This conductor gathers the return current of a drone's four motor controllers and leads it to the battery. It lies in the nose, above the positive conductor. Datum: midway between the two negative contacts; x forward, y sideways.

- Negative contacts: 6 mm studs at y = ±16.
- Posts with 3.5 mm screws at y = ±36.
- Lugs on M5 studs at x = 16 and 40, y = ±52. The control electronics' return is a fifth, at the datum.
- Positive contacts, 8 mm thick, rise past it at x = 18, y = ±16. A fuse on the positive side, at x = 28, y = 0, must stay reachable from above.
- The positive side's support screws are at x = 24, y = ±78, and must stay reachable too.
- 82 A a lug in hover, 170 A for seconds.
- 52 V between the poles; damp air. 10,000 a year.

The positive contacts and the fuse stand exactly where a plain rectangle would lie. So the bar is a C: a spine 20 mm wide through contacts and posts, and an arm at each end that reaches forward to the lugs. The spine's front edge is 4 mm from the positive contacts, the fuse lies in the open middle, and the outer edges at y = ±62 leave the positive side's screws free.

It is blanked from 5 mm copper and tinned against the damp. The most heavily loaded section is at a post screw: (20 − 4.2) × 5 = 79 mm². It carries 165 A in hover, 2.1 A/mm², and 340 A for seconds, 4.3 A/mm².

The five lug holes are tapped M5, so screws from below serve as fixed studs. The bar measures 60 × 124 mm.

CAD program (build123d, mm):

```python
"""Minus bus bar, in the aircraft's coordinates: the brief's datum lies at x = -296, y = 0, and forward is -x."""

from build123d import *

CUT = Mode.SUBTRACT
BAR_T = 5
MINUS_PINS = [(-296, -16), (-296, 16)]
MINUS_FEET = [(-296, -36), (-296, 36)]
TERMINAL_X = (-336, -312)
MINUS_Y = 52
MINUS_TAP = (-296, 0)


def outline(*corners):
    """A polygon; a corner's third number rounds it."""
    with BuildSketch() as flat:
        Polygon(*[c[:2] for c in corners], align=None)
        for x, y, r in (c for c in corners if len(c) > 2):
            fillet(flat.vertices().sort_by_distance((x, y, 0))[0], r)
    return flat.sketch


def discs(d, *centres):
    with BuildSketch() as flat:
        with Locations(*(centres or [(0, 0)])):
            Circle(d / 2)
    return flat.sketch


def pad(sketch, start, end, taper=0, on=Plane.XY, mode=Mode.ADD):
    """Extrudes a sketch, or a list of them, from start to end over a plane; with taper it narrows toward end."""
    run, solids = Vector(0, 0, end - start), []
    for face in [f for s in sketch for f in s.faces()] if isinstance(sketch, list) else sketch.faces():
        solid = Solid.extrude(face, run)
        if taper:
            solid = solid.draft([f for f in solid.faces() if abs(f.normal_at().Z) < 0.5], Plane((0, 0, 0), z_dir=run), taper)
        solids.append(solid.moved(on.offset(start).location))
    add(solids, mode=mode)


def plate(sketch, thickness, *holes):
    """A flat piece; holes are (diameter, centres)."""
    with BuildPart() as part:
        pad(sketch, 0, thickness)
        for d, centres in holes:
            pad(discs(d, *centres), 0, thickness, mode=CUT)
    return part.part


MINUS_THREADS = [(x, s * MINUS_Y) for x in TERMINAL_X for s in (-1, 1)] + [MINUS_TAP]
half = [(-286, 62), (-346, 62), (-346, 42), (-306, 42)]
pins = MINUS_PINS
feet = MINUS_FEET
threads = MINUS_THREADS

corners = [(x, y, 3) for x, y in half] + [(x, -y, 3) for x, y in reversed(half)]

result = plate(outline(*corners), BAR_T, (6.2, pins), (4.2, feet), (5, threads))
```
